This housing hangs one shoulder drive of a picking robot under its base; 900 a year, in dust and splashes. Datum: the shoulder axis, z backward from the arm's mid-plane, y up, x toward the robot's middle.

- Base: flat seat at y 80; M8 at x ±56, z 62 and 108; 6 mm dowels at x ±56, z 85.
- Reducer, entering from behind: 110 mm pilot, 145 mm flange with its front at z 49, eight M5 on 135 mm. Peak torque 210 N m.
- The arm turns in front, up to z 20.
- Cover with foam gasket: 164 mm square face at z 140; band 158 mm square inside, up to z 154; M4 from above and below at x ±64, z 148.
- Gasket bar: M4 at x 73, y ±38, on the same face.
- Heat saddles: plane z 153, M5 at x ±68, y ±54.
- End stop: M16 at radius 86, 312 degrees, seated at z 36; 7 kN across it.
- Gauge pin: 8 mm at radius 66, 22.5 degrees.

A boxy shell with one deep round room suits a sand casting in A356. The room opens to the back with 1.5 degrees of draft and the outside has 1 degree, so no core is needed.

The reducer's pilot and flange seat are turned in one chucking, which keeps them true to each other. The reducer enters from behind, so the bore has a 0.5 mm lead-in at z 49: a sharp edge there would scrape the pilot, and a burr on it would hold the flange off its seat. The chamfer at the front end only breaks the edge. The front wall is 13 mm thick and gives the M5 screws their full thread. The stop's M16 hole lies in a corner, where the square outside leaves metal beside the round room, and is 25 mm deep.

At the foot the end stop asks most: 7 kN at a lever of no more than 86 mm, over screw rows 112 mm apart, is 5.4 kN a row, which two M8 screws hold. The milled seat ends at z 126. Behind it the cast top keeps its height, so that the gasket finds a full square face.

Four corner lugs reach from that face to z 153. They centre the cover, take its screws and carry the heat saddles.

The model, in CadQuery:

```python
"""Drive housing."""

import math
import cadquery as cq

SEAT_Z = 80
FOOT_ROWS = (-56, 56)
FOOT_SCREWS = (62, 108)
FOOT_DOWEL = 85
FOOT_THREAD_L = 17
HOUSING_FRONT, HOUSING_BACK, HOUSING_W, HOUSING_CORNER, HOUSING_DRAFT = 36, 140, 164, 6, 1
HOUSING_SEAT_END, CAVITY_R, CAVITY_DRAFT, COUNTERBORE_R, LEDGE_Z = 126, 74, 1.5, 73, 55
LUG_END, LUG_W, LUG_GAP, COVER_SCREW_X, COVER_SCREW_Z = 153, 157.6, 90, 64, 148
LUG_LEAD = 1  # leads the cover on, and clears the round inside its band
REDUCER_D = 110
REDUCER_CIRCLE = 135
REDUCER_SEAT = 49
STOP_R = 86
STOP_ANGLE = 312
STOP_THREAD = 16
ZERO_R, ZERO_ANGLE, ZERO_D, ZERO_DEPTH = 66, 22.5, 8, 7  # a gauge pin through the arm into the housing holds the arm level, to zero its encoder
BRIDGE_SCREW = (68, 54)
BAR_SCREW = (73, 38)
LEAD = 0.5  # lead-in chamfer of the reducer's bore, at the flange seat, since the reducer enters from behind
BREAK = 0.5  # chamfer of the cut edges that a hand meets
DOWEL_SEAT = 5.98
DOWEL_DEPTH = 10
BUFFER_THREAD_L = 25
LUG_THREAD_L = 11
BRIDGE_THREAD_L, BAR_THREAD_L = 12, 11


def polar(radius, *angles):
    return [(radius * math.cos(math.radians(a)), radius * math.sin(math.radians(a))) for a in angles]


def circle_of(diameter, count, start=0):
    return polar(diameter / 2, *(start + 360 * k / count for k in range(count)))


def corners(size):
    return [(x * size[0] / 2, y * size[1] / 2) for x, y in ((1, 1), (-1, 1), (-1, -1), (1, -1))]


def slope(degrees):
    return math.tan(math.radians(degrees))


def holes(points, z, d, depth):
    """Holes to cut from the level z; a negative depth goes up."""
    return cq.Workplane("XY", origin=(0, 0, z)).pushPoints(points).circle(d / 2).extrude(-depth)


REDUCER_BOLTS = circle_of(REDUCER_CIRCLE, 8)
BRIDGE_BOLTS = corners([2 * v for v in BRIDGE_SCREW])
BAR_BOLTS = [(BAR_SCREW[0], side * BAR_SCREW[1]) for side in (1, -1)]
STOP_HOLE, ZERO_HOLE = polar(STOP_R, STOP_ANGLE)[0], polar(ZERO_R, ZERO_ANGLE)[0]


def cavity_radius(z):
    return CAVITY_R + (z - REDUCER_SEAT) * slope(CAVITY_DRAFT)


def housing_block():
    """The drafted outside of the casting."""
    draft = (HOUSING_BACK - HOUSING_FRONT) * slope(HOUSING_DRAFT)
    outline = cq.Sketch().rect(HOUSING_W + 2 * draft, HOUSING_W + 2 * draft).vertices().fillet(HOUSING_CORNER + draft)
    return (
        cq.Workplane("XY", origin=(0, 0, HOUSING_FRONT))
        .placeSketch(outline)
        .extrude(HOUSING_BACK - HOUSING_FRONT, taper=HOUSING_DRAFT)
    )


def lug_outline():
    """Four lugs that centre the cover."""
    return (
        cq.Sketch()
        .rect(LUG_W, LUG_W)
        .vertices()
        .fillet(4)
        .reset()
        .rect(LUG_GAP, 2 * HOUSING_W, mode="s")
        .rect(2 * HOUSING_W, LUG_GAP, mode="s")
    )


HOUSING_STEP = HOUSING_W / 2 + (HOUSING_BACK - HOUSING_SEAT_END) * slope(HOUSING_DRAFT)  # the cast top, where the seat ends

housing = housing_block().faces("<Z or >Z").edges().chamfer(BREAK)

seat = [(SEAT_Z - BREAK - 5, HOUSING_FRONT - 5), (SEAT_Z, HOUSING_FRONT + BREAK), (SEAT_Z, HOUSING_SEAT_END), (HOUSING_STEP - BREAK, HOUSING_SEAT_END),
        (HOUSING_STEP - BREAK + 5, HOUSING_SEAT_END + 5), (HOUSING_STEP + 5, HOUSING_FRONT - 5)]
housing = housing.cut(cq.Workplane("YZ").polyline(seat).close().extrude(HOUSING_W, both=True))

lugs = (
    cq.Workplane("XY", origin=(0, 0, HOUSING_BACK))
    .placeSketch(lug_outline())
    .extrude(LUG_END - HOUSING_BACK)
)
housing = (
    housing.union(lugs)
    .faces(">Z")
    .edges()
    .filter(lambda e: max(abs(e.Center().x), abs(e.Center().y)) > LUG_W / 2 - 2)
    .chamfer(LUG_LEAD)
)

pilot = REDUCER_D / 2
bore = [(0, HOUSING_FRONT), (pilot + BREAK, HOUSING_FRONT), (pilot, HOUSING_FRONT + BREAK), (pilot, REDUCER_SEAT - LEAD), (pilot + LEAD, REDUCER_SEAT), (COUNTERBORE_R, REDUCER_SEAT),
        (COUNTERBORE_R, LEDGE_Z), (cavity_radius(LEDGE_Z), LEDGE_Z), (cavity_radius(LUG_END), LUG_END), (0, LUG_END)]
housing = housing.cut(cq.Workplane("XZ").polyline(bore).close().revolve(360, (0, 0, 0), (0, 1, 0)))

housing = (
    housing.cut(holes(REDUCER_BOLTS, HOUSING_FRONT, 5, HOUSING_FRONT - REDUCER_SEAT))
    .cut(holes([STOP_HOLE], HOUSING_FRONT, STOP_THREAD, -BUFFER_THREAD_L))
    .cut(holes([ZERO_HOLE], HOUSING_FRONT, ZERO_D, -ZERO_DEPTH))
    .cut(holes(BRIDGE_BOLTS, LUG_END, 5, BRIDGE_THREAD_L))
    .cut(holes(BAR_BOLTS, HOUSING_BACK, 4, BAR_THREAD_L))
)

for stations, d, depth in ((FOOT_SCREWS, 8, FOOT_THREAD_L), ([FOOT_DOWEL], DOWEL_SEAT, DOWEL_DEPTH)):
    housing = housing.cut(
        cq.Workplane("XZ", origin=(0, SEAT_Z, 0))
        .pushPoints([(x, z) for x in FOOT_ROWS for z in stations])
        .circle(d / 2)
        .extrude(depth)
    )

for side in (1, -1):
    housing = housing.cut(
        cq.Workplane("XZ", origin=(0, side * LUG_W / 2, 0))
        .pushPoints([(x * COVER_SCREW_X, COVER_SCREW_Z) for x in (1, -1)])
        .circle(2)
        .extrude(side * LUG_THREAD_L)
    )

result = housing
```
